Needed, 40,000 a year: the knob that switches a desk lamp, on top of the lamp's head and in sight. From the top face below it, the switch's threaded neck rises 2.8 mm and carries a nut 2 mm high and 10 mm across flats, which should be hidden. The stem, 5 mm across, has its shoulder at 5 mm and then 6.5 mm of M4 thread. Fingers turn the stem clockwise only, step by step; the knob must not rub on the face below, and it should match antique brass fittings.

The switch turns only clockwise, so a plain right-hand M4 thread is enough: every use tightens the knob against the stem's shoulder, and no grub screw is needed.

A recess 12 mm across and 4.5 mm deep covers the nut, whose corners measure 11.5 mm. The recess floor lands on the shoulder at 5 mm, which leaves the knob's foot 0.5 mm clear of the face below.

Outside, the knob is 14 mm across, leaving a 1 mm wall round the recess, and 17.5 mm high, enough for finger and thumb. The top edge has a 1 mm radius.

The thread is 8 mm deep, so the 6.5 mm stem never bottoms, in a hole drilled to 9.5 mm.

I turn it from C360 brass bar. It cuts fast, the part is small enough for solid brass to be affordable, and it needs no plating: the bare brass is darkened to match the fittings, then lacquered.

CAD program (CadQuery, mm):

```python
"""Knob. Its foot lies on z = 0, 0.5 mm above the lamp's top face, and its grip points up."""

import math
import cadquery as cq

DRILL_POINT = 118
KNOB_D = 14
KNOB_H = 17.5
KNOB_EDGE = 1
KNOB_SKIRT, KNOB_SKIRT_H, KNOB_DRILL, KNOB_TAPPED, KNOB_DRILLED = 12, 4.5, 3.3, 8, 9.5
STEM_THREAD = 4


def tan(degrees):
    return math.tan(math.radians(degrees))


def drilled(d, depth):
    """A drilled hole with its point, from z = 0 down."""
    return (
        cq.Workplane("XZ")
        .polyline([(0, 1), (d / 2, 1), (d / 2, -depth), (0, -depth - d / 2 / tan(DRILL_POINT / 2))])
        .close()
        .revolve(360, (0, 0), (0, 1))
    )


def tapped(d, depth, drill, drill_depth):
    """A tapped hole from z = 0 down."""
    thread = cq.Workplane("XY", origin=(0, 0, -depth)).circle(d / 2).extrude(depth + 1)
    return drilled(drill, drill_depth).union(thread)


knob = (
    cq.Workplane("XY")
    .circle(KNOB_D / 2)
    .extrude(KNOB_H)
    .edges(">Z")
    .fillet(KNOB_EDGE)
    .edges("<Z")
    .fillet(0.2)
)
knob = knob.cut(cq.Workplane("XY").circle(KNOB_SKIRT / 2).extrude(KNOB_SKIRT_H))  # covers the switch nut
knob = knob.cut(
    tapped(STEM_THREAD, KNOB_TAPPED, KNOB_DRILL, KNOB_DRILLED)
    .rotate((0, 0, 0), (1, 0, 0), 180)
    .translate((0, 0, KNOB_SKIRT_H))
)

result = knob
```
